A lift table's push handle stands on two round feet, each held from below by one M12 bolt. The bolt passes through the 4 mm web of a folded steel bracket. This part goes between the bolt's head and the web's underside, and stops the web from dishing.

The bracket is an inverted channel. Between its inner bend radii the web is flat over 44 mm. The bolt's hole is 29 mm from the bracket's free end, where the legs reach 22 mm below the web; the bolt's head is 7.5 mm high and should stay between them.

A fitter pushes with 300 N at the handle's top, 855 mm above the bracket. That is 128 Nm for each foot, and 5.6 kN in its bolt, as the foot tips over an edge 23 mm from it. Wet, salty floor. 1,000 a year.

A standard M12 washer would pass 5.6 kN into a small ring of thin web. I want a stiff plate that covers as much of the web as the bracket allows: 43 wide on the 44 flat, and 56 long, since the free end is 29 from the bolt.

Thickness follows from bending. If half the bolt's force went to each end, 28 away, the plate would carry 78 Nm across the section with the hole. At 10 thick that is 159 N/mm2. At 6 it would be 443, above the yield of S355. With the bolt's head, 10 thick makes 17.5, still hidden between the legs.

The hole is 13.5, so the bolt finds its thread easily. Corners of radius 5 leave nothing sharp. It is a plain laser cut blank, zinc plated.

CAD program (CadQuery, mm):

```python
"""Handle washer. A thick plate that spreads the foot's moment over the handle bracket's web."""

import cadquery as cq

CLEARANCE = {5: 5.5, 6: 6.6, 8: 9, 10: 11, 12: 13.5}  # ISO 273, medium
HANDLE_BOLT = 12
HANDLE_WASHER_L, HANDLE_WASHER_W, HANDLE_WASHER_T = 56, 43, 10

result = (
    cq.Workplane("XY")
    .rect(HANDLE_WASHER_L, HANDLE_WASHER_W)
    .extrude(HANDLE_WASHER_T)
    .edges("|Z")
    .fillet(HANDLE_WASHER_T / 2)
    .faces(">Z")
    .workplane(origin=(0, 0, HANDLE_WASHER_T))
    .hole(CLEARANCE[HANDLE_BOLT])
)
```
